This piece lies on a module's sixteen cells and keeps links, cables and three M8 current joints in place. Zero is the block's middle, on top of the cells. They stand 34 mm apart in two rows at y = ±81. Poles, 16 mm across and 2.5 mm high, are at y = ±26 and ±136, and wander mostly along the row. Vents of 12 x 24 mm between them must stay open. Links 24 mm wide rest on the poles and may sink 1 mm. The M8 joints, tightened to 12 N m, are at x = -149.2, y = -26, 26 and 87, with seats at 2.5, 2.5 and 4 mm. Beneath them, 22 mm wide hollows in the end plates open 6.5 mm down. A tool must reach the M6 bolt at (-151.2, 56). Cables run at y = ±53 and 110. Up to 472 V to earth, -10 to +50 °C; 100,000 a year.

One moulding can do all of this at 100,000 a year. I use PA6-GF30 V0, stiff enough for the bolted joints and flame retardant next to cells.

The plate is 2 mm thick, but only 1.5 mm under the links, which gives them their 1 mm to follow a low pole. Pole windows are 20 x 18 mm, longer along the row, where the cells' thicknesses add up. The vents have openings of 16 x 28 mm. Ribs 7 mm high stand between neighbouring links, and eleven small bridges hold cable ties beside the vents.

Three hexagonal seats take moulded-in M8 inserts, with 4 mm of plastic round them. The inserts' flanges stand 0.5 mm proud, so a bolt clamps metal and no plastic.

The bosses hang in the end plates' hollows with 0.5 mm at each side. When a bolt is tightened, the carrier turns until the pole windows at its two ends, with 1 mm at each side across the row, meet their poles: 12 N m over 238 mm is 50 N, a light push on a 16 mm pole. The outer two bosses come almost as near to their hollows' walls; if they meet them first, 12 N m over 113 mm is 106 N. A 12 mm window gives access to the M6 bolt.

The part in CadQuery (millimetres):

```python
"""Contact carrier. Lies on both rows: open over poles and vents, with a bed under each link, barriers between the links, tie bridges and three seats for the cables and the fuse."""

from math import radians, tan
import cadquery as cq

SHEET = 1.21
THICK = 1.52
ROOT_R = 0.8
DRAFT = 1
FINE_DRAFT = 0.6
SHUT_OFF = 5
INSERT_FLANGE_D, INSERT_FLANGE_T, INSERT_AF, INSERT_L, INSERT_WAIST_D, INSERT_WAIST = 16, 1.5, 13, 16, 11, (7.5, 10)  # the M8 inserts under the main current's joints, tightened to 12 N m
INSERT_WALL = 4  # of plastic all round such an insert
TIP_ROOM = 2  # under an insert, for the screw's tip
FLOOR_Z = 7.7
FLOOR_TOP = FLOOR_Z + SHEET
RIB_T = 1.8
CELL_T, CELL_W, CELL_H, ROW_CELLS, ROW_Y = 32, 148, 150, 8, 81
POLE_D, POLE_H, POLE_Y = 16, 2.5, 55
VENT_L, VENT_W = 24, 12
SPACER_GAP = 2
INSULATOR_T = 1.2
LINER_T = 0.5
PAD_GAP = 2
CELL_PITCH = CELL_T + SPACER_GAP
CELL_XS = [(k - (ROW_CELLS - 1) / 2) * CELL_PITCH for k in range(ROW_CELLS)]
GAP_XS = [x + CELL_PITCH / 2 for x in CELL_XS[:-1]]
STACK_X = CELL_XS[-1] + CELL_T / 2
CELL_Z = FLOOR_TOP + LINER_T + PAD_GAP
CELL_TOP = CELL_Z + CELL_H
INNER_Y, OUTER_Y = ROW_Y - POLE_Y, ROW_Y + POLE_Y
END_PLATE_T = 26
END_PLATE_H = 130
END_PLATE_X = STACK_X + INSULATOR_T
BOLT_X = END_PLATE_X + 15
BOLT_Y = 25
BEAM_H = 16
BEAM_TOP = FLOOR_TOP + BEAM_H
CARRIER_T, BARRIER_H, TERMINAL_TAB_END, BOLT_WINDOW = 2, 7, 13, 12
LINK_BED_T, LINK_BED_PLAY, TERMINAL_BED = 1.5, 1, 4  # the carrier is sunk under each link, which can so follow a pole that lies 1 low
TAB_PLAY = 0.8  # the carrier lies on the cells alone; the ribs under its tab meet the end plates only when a tool presses on a bolt
POLE_WINDOW = (POLE_D + 4, POLE_D + 2)  # longer along the row, where the cells' thicknesses add up
LINK_W = 24
LINK_END = 11
TERMINAL_X = -END_PLATE_X - END_PLATE_T / 2
LANE_Y, SIGNAL_LANE_Y = 53, 110  # the harnesses run beside the vents, never over them
TIE_L, TIE_W, TIE_H, TIE_ROOF, TIE_SLOT, TIE_LAG = 10, 5, 7.4, 1.8, 4, 24
TIE_XS = [x + TIE_LAG for x in GAP_XS[::2]]
SIGNAL_TIE_XS = [-TIE_XS[-1], 0, TIE_XS[-1]]
BODY_WALL = 2.5
STUD_SPAN = 61


def block(length, width, r, z0, z1, draft=0):
    """A rounded block that has its full size at z0 and narrows by the draft toward z1."""
    plane = cq.Plane((0, 0, z0), (1, 0, 0), (0, 0, z1 - z0))
    outline = cq.Workplane(plane).rect(length - 2 * r, width - 2 * r)
    if r:
        outline = outline.offset2D(r)
    return outline.extrude(abs(z1 - z0), taper=draft)


def peg(d, z0, z1, draft=0):
    """A round boss or core that has its full size at z0."""
    end_r = d / 2 - abs(z1 - z0) * tan(radians(draft))
    return (
        cq.Workplane("XZ")
        .polyline([(0, z0), (d / 2, z0), (end_r, z1), (0, z1)])
        .close()
        .revolve(360, (0, 0, 0), (0, 1, 0))
    )


def hexagon(af, z0, z1):
    """A hexagonal prism with two of its flats across x."""
    return cq.Workplane("XY", origin=(0, 0, z0)).polygon(6, af, circumscribed=True).extrude(z1 - z0)


def insert_seat():
    """The room of a moulded-in insert M8 whose flange lies at z = 0, and of the bolt's tip under it.

    The bolt clamps the joint onto the flange, metal to metal; the hexagon takes the torque, and the waist the cable's pull."""
    top, bottom = INSERT_WAIST
    return (
        peg(INSERT_FLANGE_D, 0, -INSERT_FLANGE_T)
        .union(hexagon(INSERT_AF, -top, 0))
        .union(peg(INSERT_WAIST_D, -top, -bottom))
        .union(hexagon(INSERT_AF, -INSERT_L, -bottom))
        .union(peg(8, -INSERT_L, -INSERT_L - TIP_ROOM, DRAFT))
    )


def insert_boss(z0, z1):
    """An even wall round an insert's hexagon; it has its full size at z0."""
    plane = cq.Plane((0, 0, z0), (1, 0, 0), (0, 0, z1 - z0))
    return (
        cq.Workplane(plane)
        .polygon(6, INSERT_AF, circumscribed=True)
        .offset2D(INSERT_WALL)
        .extrude(abs(z1 - z0), taper=FINE_DRAFT)
    )


def placed(body, points):
    """Copies of a body, one at each point."""
    shape = body.val()
    return cq.Workplane("XY").pushPoints(points).eachpoint(lambda loc: shape.moved(loc))


def pair(x=0, y=0, about=(0, 0)):
    return [(about[0] - x, about[1] - y), (about[0] + x, about[1] + y)]


def tie_tunnel():
    """The steel that rises through the contact carrier and forms the tunnel under a tie bridge."""
    top = TIE_H - TIE_ROOF
    lean = 2 * top * tan(radians(SHUT_OFF))
    return block(TIE_SLOT + lean, TIE_W + lean + 0.4, 0, 0, top, SHUT_OFF)


TIES = [(x, side * LANE_Y) for side in (-1, 1) for x in TIE_XS] + [(x, SIGNAL_LANE_Y) for x in SIGNAL_TIE_XS]
LINKS = [(x, s * (INNER_Y if k % 2 else OUTER_Y)) for s in (-1, 1) for k, x in enumerate(GAP_XS)]
BLOCK_TERMINALS = pair(y=INNER_Y, about=(TERMINAL_X, 0))  # minus in front, plus behind
FUSED_TERMINAL = (TERMINAL_X, INNER_Y + STUD_SPAN)
CARRIER_SEATS = [(p, POLE_H) for p in BLOCK_TERMINALS] + [(FUSED_TERMINAL, POLE_H + THICK)]  # each insert, and its top over the cells


def link_bed(span):
    """The hollow in the contact carrier under a link of that span, or under the welded end of a terminal."""
    sides = (span + 2 * (LINK_END + LINK_BED_PLAY), LINK_W + 2 * LINK_BED_PLAY)
    return block(*sides, 2, CARRIER_T, LINK_BED_T, SHUT_OFF)


length, width, top = 2 * END_PLATE_X, 2 * ROW_Y + CELL_W, CARRIER_T + BARRIER_H
barriers = [(x, s * (OUTER_Y if k % 2 else INNER_Y)) for s in (-1, 1) for k, x in enumerate(GAP_XS)]
rim_y, stand = width / 2 - RIB_T - ROOT_R, BEAM_TOP + END_PLATE_H + TAB_PLAY - CELL_TOP

# the plate and its tab
tab = block(2 * END_PLATE_T, STUD_SPAN + 2 * (INNER_Y + TERMINAL_TAB_END), 4, 0, CARRIER_T)
part = block(length, width, 4, 0, CARRIER_T).union(tab.translate((-END_PLATE_X, STUD_SPAN / 2, 0)))

# barriers, rims and bosses, with rounded roots
part = (
    part.union(placed(block(RIB_T, LINK_W + 2, 0, CARRIER_T, top, DRAFT), barriers))
    .union(placed(block(length - 10, RIB_T, 0, CARRIER_T, top, DRAFT), pair(y=rim_y)))
    .union(block(length - END_PLATE_T, RIB_T, 0, CARRIER_T, top, DRAFT).translate((-CELL_PITCH, 0, 0)))
    .union(insert_boss(CARRIER_T, CARRIER_T + THICK).translate((*FUSED_TERMINAL, 0)))
)
for p, z in CARRIER_SEATS:
    part = part.union(insert_boss(0, z - INSERT_L - TIP_ROOM - BODY_WALL).translate((*p, 0)))
floor = part.faces("+Z").faces("<Z").val()
underside = part.faces("-Z").faces(">Z").val()
roots = [edge for face in (floor, underside) for wire in face.innerWires() for edge in wire.Edges()]
part = part.newObject(roots).fillet(ROOT_R)

# windows over the bolt, the poles and the vents
poles = [(x, s * y) for x in CELL_XS for y in (INNER_Y, OUTER_Y) for s in (-1, 1)]
vents = [(x, s * ROW_Y) for x in CELL_XS for s in (-1, 1)]
part = (
    part.cut(peg(BOLT_WINDOW, 0, CARRIER_T).translate((-BOLT_X, ROW_Y - BOLT_Y, 0)))
    .cut(cq.Workplane("XY").pushPoints(poles).slot2D(*POLE_WINDOW).extrude(CARRIER_T))
    .cut(placed(block(VENT_W + 4, VENT_L + 4, 7, 0, CARRIER_T), vents))
)

# beds under the links and the terminals
cross_bed = link_bed(2 * INNER_Y).rotate((0, 0, 0), (0, 0, 1), 90).translate((CELL_XS[-1], 0, 0))
terminal_beds = [(CELL_XS[0] - TERMINAL_BED / 2, y) for _, y in BLOCK_TERMINALS]
part = (
    part.cut(placed(link_bed(CELL_PITCH), LINKS))
    .cut(cross_bed)
    .cut(placed(link_bed(TERMINAL_BED), terminal_beds))
)

# ribs under the tab, tie bridges and insert seats
part = (
    part.union(placed(block(END_PLATE_T - 1, RIB_T, 0, 0, stand, DRAFT), [p for p, _ in CARRIER_SEATS]))
    .union(placed(block(TIE_L, TIE_W, 0, CARRIER_T, TIE_H, DRAFT), TIES))
    .cut(placed(tie_tunnel(), TIES))
    .cut(placed(insert_seat(), [(*p, z) for p, z in CARRIER_SEATS]))
)

result = part
```
